- Takes the last contact between a pneumatic piston and the cylinder's cap, after air has braked the load.
- Datum: the piston's face.
- It sits in a 40 mm recess, 2.5 mm deep. At the floor an undercut of 41 mm, 1.3 mm high, can hold it.
- A 26 mm sleeve stands in the middle of the recess.
- The cap offers a flat ring from 30 to 41 mm in diameter, crossed by three air channels about 6 mm wide.
- Static load 3,740 N at 12 bar. Piston and cap must never touch.
- Greased, -20 to 80 °C.
- 40,000 a year; replaced during service without tools.

Metal must not meet metal at 3,740 N, and the part must come out by hand. A ring of TPU does both: it is tough enough for repeated contact and soft enough to snap in.

The ring is 40 mm outside and 30 mm inside, which matches the cap's flat face and leaves 2 mm round the sleeve. Less the channels, about 455 mm² bears, at 8 MPa.

It is 4 mm high and stands 1.5 mm out of the piston. I estimate that it gives 0.7 mm under full load, which leaves 0.8 mm between the metal faces; this is to be tested.

A lip at the back, 40.9 mm in diameter and 1.2 mm high, snaps into the undercut with a little room. The ring is moulded in one half of the tool, parted at its back.

The model, in OpenSCAD:

```openscad
// Buffer. Its lip snaps into the piston's recess.
// z = 0 is its back, on the recess's floor, 2.5 below the piston's face; +z points out of the piston.

$fn = 96;

BUFFER_ID = 30;
BUFFER_D = 40;
BUFFER_H = 4;
UNDERCUT_D = BUFFER_D + 1;
UNDERCUT_W = 1.3;

eps = 0.01;

difference() {
    union() {
        cylinder(d = BUFFER_D, h = BUFFER_H);
        cylinder(d = UNDERCUT_D - 0.1, h = UNDERCUT_W - 0.1);
    }
    translate([0, 0, -eps])
        cylinder(d = BUFFER_ID, h = BUFFER_H + 2 * eps);
}
```
